This bracket carries a 400 W servo motor on its machine and holds the front bearing. Datum: mounting face z = 0, positive into the motor; angles from +x, seen from the rear.

- Machine: 80 mm square flange, pilot 70 h7 × 3, four 7 mm holes on a 90 mm circle at 45°.
- Bearing: 15 × 35 × 11, z −1.2 to 9.8. A 47 mm cover clamps its outer ring; the cover's rim lies at z = 0 and must not touch the bracket. Three M2 screws on a 42 mm circle, at 90° and every 120°.
- Frame: joint at z = 11, bore 74, outline 80 over flats with 51 mm lobes; O-ring 72 × 1. Four M4 bolts on an 82 mm circle, from 30.5°, tips at z = 3. A 4 mm dowel on the same circle, at 240°, enters 5 mm.
- Stator resin starts at z = 15.4.
- Loads: 334 N radial, 148 N forward, 3.82 N·m.
- IP55 joint; 100 °C; 12,000 a year.

At 12,000 a year a die-cast A380 bracket pays for its tool. Only the working faces are turned, with 0.5 mm of stock.

The bearing sits in a bore with a 31 mm lip behind it, so the cover clamps the outer ring against 2.7 mm of metal. The recess floor lies at z = 0.3, which keeps the cover's rim off the bracket and puts the screws' force on the ring.

A 4 mm spigot enters the frame and ends 0.4 mm before the resin. Its groove leaves 0.8 mm for the 1 mm O-ring.

Six pockets lighten the space between bearing boss and spigot and keep the walls even for casting. The ribs between them are at least 3 mm thick, and three stand behind the M2 threads, where the boss has only about 2 mm outside the screw. The M4 threads engage the bolts over 8 mm, twice their diameter.

CAD program (CadQuery, mm):

```python
"""Front bracket."""

from math import asin, cos, degrees, radians, sin, tan
import cadquery as cq

PITCH = {2: 0.4, 3: 0.5, 4: 0.7}
TAP_DRILL = {2: 1.6, 3: 2.5, 4: 3.3}
POINT = 140  # carbide drills
LEAD_IN = 0.5
EDGE = 0.3
STOCK = 0.5  # on the machined faces of die castings
PIN_DRAFT = 1
CORE_DRAFT = 1.5
POCKET_DRAFT = 3
SIDE, LOBE, LOBE_R, RELIEF_R = 80, 51, 2.5, 6.5
FRAME_Z = 11
TIE_R, TIE_ANGLE, TIE_MOUTH = 41, 30.5, 4.6
DOWEL_D, DOWEL_L, DOWEL_PRESS, DOWEL_ANGLE = 4, 10, 0.02, 240
DOWEL_DRILL = 3.8
DOWEL_DRILLED = 5.8
BORE = 74
SPIGOT_PLAY = 0.04
SPIGOT_L = 4
SPIGOT_ID = 69.4
GROOVE_D, GROOVE_W, GROOVE_AT = 72.4, 1.3, 1.2
SPIGOT_R = (BORE - SPIGOT_PLAY) / 2
FLANGE_T, FLANGE_R, FLANGE_EDGE = 8, 8, 1
PILOT_D, PILOT_H, RECESS_D = 69.98, 3, 48
BOLT_CIRCLE, BOLT_HOLE = 90, 7
FRONT_BEARING, FRONT_BEARING_Z = (15, 35, 11, 21.4, 0.6), -1.2  # 6202-2RZ C3: bore, outside, width, inner ring, edge
FRONT_BEARING_END = FRONT_BEARING_Z + FRONT_BEARING[2]
FRONT_BOSS_D, FRONT_BOSS_Z, FRONT_LIP_D, FRONT_WEB_Z = 47, 12.5, 31, 1.5
RIB, POCKET_R = 3, 1.5
BEARING_PLAY = 0.02  # H7 seats
CAP_SCREW_R = 21
CAP_SCREW_ANGLE = 90
CAP_TAP = 6
CAP_NIP = 0.3  # the rim stands off the bracket, so that the screws clamp the bearing's outer ring
UNDERSIDE = cq.Plane(origin=(0, 0, 0), xDir=(1, 0, 0), normal=(0, 0, -1))  # angles run the other way here


def polar(r, angle):
    return r * cos(radians(angle)), r * sin(radians(angle))


def slope(angle):
    return tan(radians(angle))


def turned(points):
    """A round piece, from the (radius, z) corners of its half section."""
    return cq.Workplane("XZ").polyline(points).close().revolve(360, (0, 0, 0), (0, 1, 0))


def around(tool, r, count, angle, plane="XY"):
    """Copies of a tool, evenly spaced on a circle."""
    shape = tool.val()
    return cq.Workplane(plane).polarArray(r, angle, 360, count).eachpoint(lambda loc: shape.moved(loc), True)


def drilled_depth(size, depth):
    """Depth at full diameter of the core hole under a thread."""
    return depth + 2 * PITCH[size]


def blind_hole(d, depth, drill, drilled):
    """A tapped or reamed hole down from z = 0, with its drill's run-on and point."""
    return turned([
        (0, 0), (d / 2, 0), (d / 2, -depth), (drill / 2, -depth), (drill / 2, -drilled),
        (0, -drilled - drill / 2 / slope(POINT / 2)),
    ])


def tapped(size, depth):
    return blind_hole(size, depth, TAP_DRILL[size], drilled_depth(size, depth))


def dowel_hole():
    return blind_hole(DOWEL_D - DOWEL_PRESS, DOWEL_L / 2, DOWEL_DRILL, DOWEL_DRILLED)


def cored(d, depth, z):
    """A cast hole, d wide at z, that narrows as it goes down."""
    return turned([(0, z), (d / 2, z), (d / 2 - depth * slope(PIN_DRAFT), z - depth), (0, z - depth)])


def cross():
    """The body's outline: a square with its corners relieved for the mounting bolts."""
    return (
        cq.Sketch()
        .rect(SIDE, LOBE)
        .rect(LOBE, SIDE)
        .clean()
        .reset()
        .vertices(cq.selectors.BoxSelector((-LOBE / 2 - 1, -LOBE / 2 - 1, -1), (LOBE / 2 + 1, LOBE / 2 + 1, 1)))
        .fillet(RELIEF_R)
        .reset()
        .vertices(">X or <X or >Y or <Y")
        .fillet(LOBE_R)
        .reset()
    )


def drafted(outline, z, height, angle):
    """An outline raised from z, with its walls leaning in."""
    return cq.Workplane("XY", origin=(0, 0, z)).placeSketch(outline).extrude(height, taper=angle)


def pocket_plan(inner, ribs, inset):
    """Outline of the pocket on +x, with its walls moved in by inset."""
    near, far = inner / 2 + inset, SPIGOT_ID / 2 - inset
    near_angle = 180 / ribs - degrees(asin((RIB / 2 + inset) / near))
    far_angle = 180 / ribs - degrees(asin((RIB / 2 + inset) / far))
    return (
        cq.Sketch()
        .arc(polar(far, -far_angle), polar(far, 0), polar(far, far_angle))
        .segment(polar(far, far_angle), polar(near, near_angle))
        .arc(polar(near, near_angle), polar(near, 0), polar(near, -near_angle))
        .segment(polar(near, -near_angle), polar(far, -far_angle))
        .assemble()
        .reset()
        .vertices()
        .fillet(POCKET_R + 0.7 - inset)
        .reset()
    )


def pocket(inner, ribs, top, floor):
    """Cored pocket between a hub, the spigot and two radial ribs, centred on +x."""
    mouth = pocket_plan(inner, ribs, 0)
    bottom = pocket_plan(inner, ribs, (top - floor) * slope(POCKET_DRAFT))
    return (
        cq.Workplane("XY", origin=(0, 0, floor))
        .placeSketch(bottom, mouth.moved(cq.Location(cq.Vector(0, 0, top - floor))))
        .loft(ruled=True)
        .faces("<Z").edges().fillet(POCKET_R - 0.5)
    )


FRONT_SEAT_R = (FRONT_BEARING[1] + BEARING_PLAY) / 2
PILOT_CONTOUR = [(PILOT_D / 2 - LEAD_IN, -PILOT_H), (PILOT_D / 2, LEAD_IN - PILOT_H)]
FRONT_BORE_CONTOUR = [
    (RECESS_D / 2 + LEAD_IN, -PILOT_H), (RECESS_D / 2, LEAD_IN - PILOT_H), (RECESS_D / 2, CAP_NIP),
    (FRONT_SEAT_R + EDGE, CAP_NIP), (FRONT_SEAT_R, CAP_NIP + EDGE), (FRONT_SEAT_R, FRONT_BEARING_END),
    (FRONT_LIP_D / 2, FRONT_BEARING_END), (FRONT_LIP_D / 2, FRONT_BOSS_Z),
]
SPIGOT_TIP = FRAME_Z + SPIGOT_L
GROOVE_Z = FRAME_Z + GROOVE_AT
SPIGOT_CONTOUR = [
    (SPIGOT_R, GROOVE_Z), (GROOVE_D / 2, GROOVE_Z), (GROOVE_D / 2, GROOVE_Z + GROOVE_W), (SPIGOT_R, GROOVE_Z + GROOVE_W),
    (SPIGOT_R, SPIGOT_TIP - LEAD_IN), (SPIGOT_R - LEAD_IN * slope(30), SPIGOT_TIP),
]

# flange and body, faced on both sides
flange = cq.Sketch().rect(SIDE, SIDE).vertices().fillet(FLANGE_R).reset()
part = (
    drafted(flange, -STOCK, FLANGE_T + STOCK, CORE_DRAFT)
    .faces(">Z").edges().fillet(FLANGE_EDGE)
    .union(drafted(cross(), -STOCK, FRAME_Z + 2 * STOCK, CORE_DRAFT))
    .intersect(cq.Workplane("XY").box(2 * SIDE, 2 * SIDE, FRAME_Z, centered=(True, True, False)))
    .faces("<Z").edges().chamfer(EDGE)
)

# pilot and spigot
part = part.union(turned([
    (0, -PILOT_H), *PILOT_CONTOUR, (PILOT_D / 2, FRAME_Z / 2),
    (SPIGOT_R, FRAME_Z / 2), *SPIGOT_CONTOUR, (0, SPIGOT_TIP),
]))

# inside of the spigot, as cast
cast_tip = SPIGOT_TIP + STOCK
part = part.cut(turned([
    (0, FRONT_BOSS_Z), (SPIGOT_ID / 2, FRONT_BOSS_Z), (SPIGOT_ID / 2 + 0.2, cast_tip), (0, cast_tip),
]))
part = part.cut(around(pocket(FRONT_BOSS_D, 6, FRONT_BOSS_Z, FRONT_WEB_Z), 0, 6, 0))

# bearing seat
part = part.cut(turned([(0, -PILOT_H), *FRONT_BORE_CONTOUR, (0, FRONT_BOSS_Z)]))

# mounting bolts and tie screws
part = (
    part.copyWorkplane(cq.Workplane(UNDERSIDE))
    .polarArray(BOLT_CIRCLE / 2, 45, 360, 4)
    .cskHole(BOLT_HOLE, BOLT_HOLE + 2 * EDGE, 90)
)
part = (
    part.copyWorkplane(cq.Workplane(UNDERSIDE))
    .polarArray(TIE_R, -TIE_ANGLE, 360, 4)
    .cskHole(4, TIE_MOUTH, 90)
)

# cap screws
part = part.cut(around(tapped(2, CAP_TAP), CAP_SCREW_R, 3, -CAP_SCREW_ANGLE, UNDERSIDE))

# dowel holes: all four are cored, one is reamed
part = part.cut(around(cored(DOWEL_DRILL - 0.2, DOWEL_DRILLED + STOCK, FRAME_Z + STOCK), TIE_R, 4, DOWEL_ANGLE))
part = part.cut(dowel_hole().translate((*polar(TIE_R, DOWEL_ANGLE), FRAME_Z)))

result = part
```
